A bench robot turns on a fixed column. Before a technician can lock the joint at zero with a 3 mm pin, the two pin holes, 75.5 mm from the axis, must be brought to within about 1 mm of each other by eye.

- One part goes on the column and an identical one on the turning drum above it.
- Column: black painted, radius 89.4 mm at the part's centre, leaning 2.9° from the axis.
- Drum: black painted, radius 88.4 mm at the part's centre, leaning 1.2°.
- A 2 mm gap separates the two. Each part's centre lies 7 mm from its edge of the gap.
- The castings offer no holes for it.
- Indoor use, wiped clean, no load.
- 400 a year.

The eye needs two fine lines that point at each other across the gap. Each part is a bright strip of 0.8 mm aluminium, which shows up on black paint, with a groove 0.3 mm wide and 0.3 mm deep. The groove runs the full 9 mm of height, so it reaches the edge nearest the other mark. An error of 1 mm at the pin shows as 1.2 mm here, four groove widths.

The strip is rolled before the laser engraves and cuts it, since it would kink at a finished groove, where the 0.5 mm of metal left has only 39% of the bending strength. The inside radius is 89 mm. Over its 18 mm length that curve departs from either surface by less than 0.01 mm, so one part fits both and adhesive fills the difference. At 9 mm high it stays 2.5 mm clear of the gap's edges. It has no holes, since it is bonded.

The part in OpenSCAD (millimetres):

```openscad
// Home mark.

$fn = 720;

eps = 0.01;

COLUMN_TOP_R = 89;
MARK_W = 18;
MARK_H = 9;
MARK_T = 0.8;
MARK_TICK = 0.3;

sweep_angle = MARK_W / COLUMN_TOP_R * 180 / PI;

module mark() {
    difference() {
        translate([-COLUMN_TOP_R, 0, 0])
            rotate([0, 0, -sweep_angle / 2])
                rotate_extrude(angle = sweep_angle)
                    translate([COLUMN_TOP_R, -MARK_H / 2])
                        square([MARK_T, MARK_H]);
        translate([MARK_T, 0, 0])
            cube([2 * MARK_TICK, MARK_TICK, MARK_H + 2 * eps], center = true);
    }
}

mark();
```
